Hot oil passes through an air-cooled heat exchanger row by row, and at the end of a row this part leads it into the next. It joins two parallel copper sockets of 9.65 mm bore and 8 mm depth, which face the same way and lie 24 mm apart across the rows and 18 mm apart in height. Other pipes cross in front of them, 31 mm from the sockets' mouths. It carries 0.95 L/min of oil at up to 26.4 bar and 83 °C, and 600 are needed a year.

The sockets are √(24² + 18²) = 30 mm apart, so a plain half turn of 15 mm radius joins them when it is tilted to suit. It is bent from annealed 9.53 x 0.8 mm copper tube, which fits the sockets with 0.12 mm of play for the braze.

Each leg is 15 mm long: 8 mm fills the socket and 7 mm stays straight outside it. The joint therefore sits on round tube, clear of the part that bending makes oval. The bend stands 26.8 mm out of the sockets and misses the crossing pipes by about 4 mm.

So tight a bend thins the outer wall to about 0.8 × 15 / 19.8 = 0.61 mm. At 26.4 bar that gives 2.64 × 7.93 / (2 × 0.61) = 17 MPa, which is low even for soft copper. The 7.93 mm bore passes the oil at only 0.3 m/s.

CAD program (build123d, mm):

```python
"""Crossover bend. Its legs start at z = 0 on the sockets' floors; the sockets' mouths are at z = 8."""

import math
from build123d import *

LEFT = (-1, 0, 0)
THREE_EIGHTHS = (9.53, 0.8, 20)
TUBE_PITCH = 36
ROW_PITCH = 24
CROSSOVER_PITCH = math.hypot(ROW_PITCH, TUBE_PITCH / 2)
BEND_LEG = 15


def rod(d, z0, z1, places=((0, 0),), mode=Mode.ADD):
    with Locations(*places), Locations((0, 0, (z0 + z1) / 2)):
        Cylinder(d / 2, abs(z1 - z0), mode=mode)


def bore(d, z0, z1, places=((0, 0),)):
    rod(d, z0, z1, places, Mode.SUBTRACT)


def u_tube(d, wall, leg, pitch=TUBE_PITCH):
    """Two legs along z, one pitch apart in y, joined by a half turn."""
    with BuildPart() as tube:
        rod(d, 0, leg, [(0, 0), (0, pitch)])
        bore(d - 2 * wall, 0, leg, [(0, 0), (0, pitch)])
        with BuildSketch(Plane.XY.offset(leg)):
            Circle(d / 2)
            Circle(d / 2 - wall, mode=Mode.SUBTRACT)
        revolve(axis=Axis((0, pitch / 2, leg), LEFT), revolution_arc=180)
    return tube.part


result = u_tube(*THREE_EIGHTHS[:2], BEND_LEG, CROSSOVER_PITCH)
```
